Air rises through a ring-shaped duct between an insulating cylinder of 125 mm outside radius and a foil-wound transformer coil of 137 mm inside radius, both 360 mm high, and spacers must keep this duct open and the two parts concentric. Eight stand in each of three coils, 45 degrees apart, and are pushed in from one end after winding; they lie against the coil's film insulation, go through varnishing with it, and must insulate and keep their shape up to 155 C, where the transformer's protector trips. Two copper leads of the coil, 50 mm wide and 8 mm thick, also stand in this duct, opposite each other; the nearest spacers are 22.5 degrees to either side of them. The yearly need is 4,800.

This spacer must fill a 12 mm duct over its full height, insulate when hot, and block little air. A pultruded glass-fibre profile does that: its fibres run lengthwise, so it stays straight while it is pushed in, and each piece only needs sawing to 360 mm.

The section is 12 mm across the duct and 8 mm along it. Eight of them cover 8 x 8 = 64 mm of a mean circumference of 2 x 3.14 x 131 = 823 mm, so they block only about 8% of the duct. The coil's inside is hollow, and a flat face bears on it at its edges first. These are therefore rounded to 1.5 mm, so that no sharp corner presses into the film between the foils. Varnish bonds the stick in place, and it needs no holes or notches.

The part in build123d (millimetres):

```python
"""Barrier stick."""

import itertools
from build123d import *

COIL_H = 360
FORMER_R, PRIMARY_R, BARRIER_R = (91, 93), (101, 115), (123, 125)
INNER_PACK_R, OUTER_PACK_R = (137, 146), (156, 165)  # the secondary, inside and outside its duct
COIL_DUCTS = [(a[1], b[0]) for a, b in itertools.pairwise((FORMER_R, PRIMARY_R, BARRIER_R, INNER_PACK_R, OUTER_PACK_R))]
STICK_W = 8
STICK_R = 1.5


def slab(w, h, r, z0, z1, points=((0, 0),), mode=Mode.ADD, plane=Plane.XY):
    """A rectangle with round corners, from z0 to z1 along the plane's normal."""
    with BuildSketch(plane.offset(z0)) as outline:
        with Locations(*points):
            RectangleRounded(w, h, r)
    extrude(outline.sketch, amount=z1 - z0, mode=mode)


def stick(inner, outer, length=COIL_H):
    """Keeps a cooling duct open."""
    with BuildPart() as part:
        slab(outer - inner, STICK_W, STICK_R, 0, length)
    return part.part


result = stick(*COIL_DUCTS[2])
```
